We need the cover for the left headlamp of a small quadcopter. It fills a window in the nose and holds the lamp behind it. x is to the left of the midplane, y aft, z up.

The window, seen from straight ahead, has corners (x, z) at (21.3, 34.6), (24.6, 26.6), (31.5, 27.6) and (31.5, 35.1), with radii of about 0.9. It is cut straight fore and aft, with 0.8° of draft, open toward the front. Its top edge has a notch at x 29, 0.4 deep and about 3 wide, for the vestige of the lens's gate. The nose wall there is 1.27 thick, and its outer face runs obliquely in plan from (16, −87) to (32.4, −71.4).

The lamp is a standard 3 mm LED with a 3.8 mm flange, and its dome ends 4.2 ahead of the flange. It points straight ahead on x 27, z 31.6, with the front of its flange at y −69.5, and is pushed in from behind. The light should look soft, without a visible point. It weighs next to nothing and sees only sun, dust and light knocks. Build rate is 60,000 a year.

The lens has to pass light and take knocks, so it is injection moulded in polycarbonate, frosted to soften the point of the lamp. The gate, 1.6 wide, sits on the top edge at x 29, where the window has its notch.

It goes in from the front, because the window's draft opens that way. The lens's edges have the same 0.8° and leave about 0.1 mm all round for cement. Its face follows the oblique nose and stands 0.15 mm proud, so a small error in the wall doesn't leave it sunk. It is about 1.25 mm thick. Nothing in the window stops it, since the draft would close the gap only after 8 mm, so the nose is laid face down in a nest with a recess of 0.15 mm, and the lens is pressed into the recess from behind until the cement sets.

A round socket, 5.3 mm outside, grows from the back of the pane along the lamp's axis and ends at y −69.5, where the LED's flange seats. The bore is 3.1 mm for the 3 mm lamp, and narrows by 0.5° a side toward the pane, so that its core draws out of a depth of up to 7 mm. Socket and pane in one piece keep the lamp on its axis without a bracket in the nose. The socket lies within the window's outline, so the whole piece passes through from ahead.

The bore runs on to the back of the pane and ends parallel to it, with 1.25 mm left ahead of it. Light going straight ahead is bent to 26° from the pane's normal on its way in, and leaves straight ahead again. If the bore ended square to its axis, that light would meet the oblique face at 44° from inside, and polycarbonate reflects all light beyond 39°: only rays that lean outward, and what the frosting scatters, would get out. The solid wedge ahead of such a bore would also be up to 3.2 mm thick and leave a sink in the face. The lamp's dome clears the pane by 0.5 mm. The core pin has a slanted end, so it is keyed against turning in the mould.

CAD program (CadQuery, mm):

```python
"""Left nose lens."""

import math
import cadquery as cq

WALL = 1.1
SHELF = 30.5
CHEEK = [(16, -87), (32.4, -71.4), (36.4, -57), (37.3, -42), (36.8, -22.5), (24.6, 0.5)]  # outside of the nose in plan, at the height SHELF
NOSE_LAMP = [(21.3, 34.6), (24.6, 26.6), (31.5, 27.6), (31.5, 35.1)]  # seen from ahead
LED_AT = (27, -69.5, 31.6)


def both(points):
    """Points of the left side with their twins on the right; a half outline becomes a whole one."""
    return [*points, *((-p[0], *p[1:]) for p in reversed(points))]


def cheek_plan(wall):
    return (
        cq.Workplane("XY", origin=(0, 0, 12))
        .polyline(both(CHEEK))
        .close()
        .offset2D((SHELF - 12) * math.tan(math.radians(0.6)) - wall, "intersection")
        .extrude(70 - 12, taper=0.6)
    )


x, y, z = LED_AT

# The pane stands 0.15 proud of the nose; a nest holds it there while the cement sets
pane = (
    cq.Workplane("XZ", origin=(0, -89, 0))
    .polyline(NOSE_LAMP)
    .close()
    .offset2D(0.05 - 1.1)
    .offset2D(1.1)  # rounds the corners
    .extrude(-(89 - 66), taper=0.8)
    .intersect(cheek_plan(-0.15))
    .cut(cheek_plan(WALL))
)

# Socket for a 3 mm lamp
socket = (
    cq.Workplane("XZ", origin=LED_AT)
    .circle(5.3 / 2)
    .extrude(82 + y, taper=-0.6)
    .intersect(cheek_plan(WALL / 2))
)

# Its bore, 3.1 at the mouth, ends on the pane's back and parallel to it, so that light going straight ahead gets out
bore = (
    cq.Workplane("XZ", origin=(x, -77, z))
    .circle(3 / 2)
    .extrude(-(77 + y + 1), taper=-0.5)
    .intersect(cheek_plan(WALL))
)

result = pane.union(socket).cut(bore)
```
